We need a lagging for the boiler end of a small diffusion pump, to keep a 200 W heater's warmth in the oil and off the outer wall, with less than 10 W lost through it. The barrel is 55 mm across and up to 240 C; a steel shield of 74.4 mm inside diameter, at about 95 C, is slid over the lagging afterwards. Measured from the shield's foot, a tray carries the lagging at 12 mm and a collar closes the space at 54 mm, and on one side a window box 35 mm wide must stay free.

Ceramic fibre board stands 240 C without end. A soft grade is needed, since the piece is cut flat by laser, about 153 x 42 mm, and wrapped round the barrel.

At 8 mm thick, with a conductivity of about 0.07 W/mK, it loses 0.07 x 0.0064 m2 x 145 K / 0.008 m = 8 W, inside the limit. The space would take 9.7 mm. The 1.7 mm left over lets the shield slide on without dragging the fibre along.

The height of 42 mm fills the room between tray and collar, so the piece needs no fastening of its own. An opening of 81 degrees leaves the window box free, with about 0.4 mm between its side and the lagging's inner edge.

The model, in OpenSCAD:

```openscad
// Insulation. Drawn from its own lower edge, which lies on the tray, 12 mm above the shield's foot.

$fn = 96;

BARREL_R = 27.5;
BODY_FOOT = 15;
COLLAR_Z = 54;
SHEET = 0.8;
STUD_DROP = 3;
TRAY_Z = BODY_FOOT - STUD_DROP - SHEET;
FELT_T = 8;
FELT_H = COLLAR_Z - TRAY_Z - SHEET;
FELT_GAP = 40.5;
inner = BARREL_R;
outer = BARREL_R + FELT_T;
height = FELT_H;
start = FELT_GAP - 180;
end = 180 - FELT_GAP;

rotate([0, 0, start])
    rotate_extrude(angle = end - start)
        translate([inner, 0])
            square([outer - inner, height]);
```
